On a machine with a carriage that travels nearly 5 m, an energy chain lies along the outside of the bed and rolls over on itself. This part supports the lying run.

- Two, end to end, must carry the chain from its anchor to 5,780 mm beyond it.
- Chain: 78 mm wide, 45 mm high; with cables, up to 10 kg/m.
- Its anchor bracket has four 4.5 mm holes, 24 mm apart along the chain and 40 mm across.
- Fixed along the bed girder's upright outer face, underside 10 mm above the floor.
- Room outward from that face: 100 mm.
- The returning upper run must come to rest on the lower one without catching.
- One pattern for all positions; 160 a year.

A ready-made channel section already has the floor and two guiding walls, so the part is sawn from S235 channel, 88.9 x 38.1 x 3 mm, and welded to the girder along one wall.

The inside is 82.9 mm wide, leaving 2.4 mm on each side of the chain. The chain's top stands 48 mm above the tray's underside and the walls end at 38.1 mm, so the upper run lands on links and cannot hook on an edge.

Each length is 2,925 mm. Two make 5,850 mm, and with the anchor centred 50 mm from the end, 5,800 mm remain beyond it. Four M4 threads in the 3 mm floor take the anchor. Every piece has them, so any tray fits any position. With the upper run lying on the lower one, the load bends the floor at its welded edge to only about 6 MPa.

The model, in build123d:

```python
"""Cable tray."""

from build123d import *

TRAY_W, TRAY_H, TRAY_T, TRAY_L, TRAY_Y = 88.9, 38.1, 3, 2925, 300
CHAIN_Y = TRAY_Y + 50
CHAIN_HOLES = [(x, y) for x in (-20, 20) for y in (-12, 12)]
X, Y, Z = Vector(1, 0, 0), Vector(0, 1, 0), Vector(0, 0, 1)
LOW = (Align.CENTER, Align.CENTER, Align.MIN)


def aim(point, way, across=None):
    """A place at point whose z runs along way, and whose x along across."""
    way = Vector(way)
    return Location(Plane(point, x_dir=across or (Y if abs(way.X) > 0.9 else X), z_dir=way))


def drill(points, way, d, depth, sink=0, point=False):
    """Feature: holes that enter at points and run along way. Holes of a thread's size are tapped."""
    with Locations([aim(p, way) for p in points]):
        Cylinder(d / 2, depth, align=LOW, mode=Mode.SUBTRACT)
        if sink:
            Cone(sink / 2, d / 2, (sink - d) / 2, align=LOW, mode=Mode.SUBTRACT)
        if point:
            with Locations((0, 0, depth)):
                Cone(d / 2, 0, 0.3 * d, align=LOW, mode=Mode.SUBTRACT)


with BuildPart() as tray:
    with BuildSketch(Plane.YZ):
        Rectangle(TRAY_W, TRAY_H, align=(Align.CENTER, Align.MIN))
        with Locations((0, TRAY_T)):
            Rectangle(TRAY_W - 2 * TRAY_T, TRAY_H, align=(Align.CENTER, Align.MIN), mode=Mode.SUBTRACT)
    extrude(amount=TRAY_L / 2, both=True)
    drill([(CHAIN_Y - TRAY_Y - TRAY_L / 2 + y, x, 0) for x, y in CHAIN_HOLES], Z, 4, TRAY_T)  # for the chain's fixed end

result = tray.part
```
